Please design the tongue that holds a cabinet door shut. It sits on the inner end of a quarter-turn lever latch and swings behind the flange of the cabinet's rear wall.

From the latch's axis, the flange's free edge is 179 mm away and the wall's inner face 217 mm. The tongue bears on the flange's back, in the plane of the shoulder on the latch's spindle. Beyond that shoulder the spindle has a 9 mm square, 3.5 mm long, and an M6 screw with a flange 13.6 mm across. A hook on the door, 8 mm thick with its middle at 169 mm, supports the tongue from behind.

The foam seal has to be squeezed by 2 mm as the lever turns, and pushes back with up to 100 N. Indoors, dusty; 20 pieces a year.

The cam is a flat bar of S235, 30 wide and 4 thick, cut by laser. It reaches 204 from the axis, so it overlaps the flange by 25 and stays 13 clear of the wall.

Over that length the seal alone would bend it: at the square hole, 100 x 185 / (20.8 x 4² / 6) = 334 N/mm², above the yield point. The hook takes the load close to the flange. Only about 17 of the cam is then free, and the stress falls to 100 x 17 / (30 x 4² / 6) = 21 N/mm².

The end is ground down at 10 degrees from 4 to 1.5. This lead-in is 14 long and draws the door in by 2.5, a little more than the seal needs. Corners of 10 help it past the flange's edge. The square hole is 9.2 for a 9 spindle, and as the cam is thicker than the square is long, the screw clamps it. Zinc plating stands the rubbing better than paint.

The model, in CadQuery:

```python
"""Latch cam."""

import math
import cadquery as cq

CABINET_Y = (-520, 445)
LATCH_Y = 226
CAM_W = 30
CAM_T = 4
CAM_TIP = 1.5
CAM_RAMP = 10

CAM_REACH = CABINET_Y[1] - LATCH_Y - CAM_W / 2

ramp = (CAM_T - CAM_TIP) / math.tan(math.radians(CAM_RAMP))
cam = (
    cq.Workplane("XY")
    .moveTo((CAM_REACH - CAM_W / 2) / 2, 0)
    .rect(CAM_REACH + CAM_W / 2, CAM_W)
    .extrude(-CAM_T)
    .edges("|Z")
    .fillet(10)
)
cam = cam.cut(cq.Workplane("XY").rect(9.2, 9.2).extrude(-CAM_T))

# the lead-in draws the door onto its seal
lead_in = (
    cq.Workplane("XZ")
    .polyline([(CAM_REACH - ramp, 0), (CAM_REACH, CAM_TIP - CAM_T), (CAM_REACH, 0)])
    .close()
    .extrude(CAM_W / 2, both=True)
)

result = cam.cut(lead_in)
```
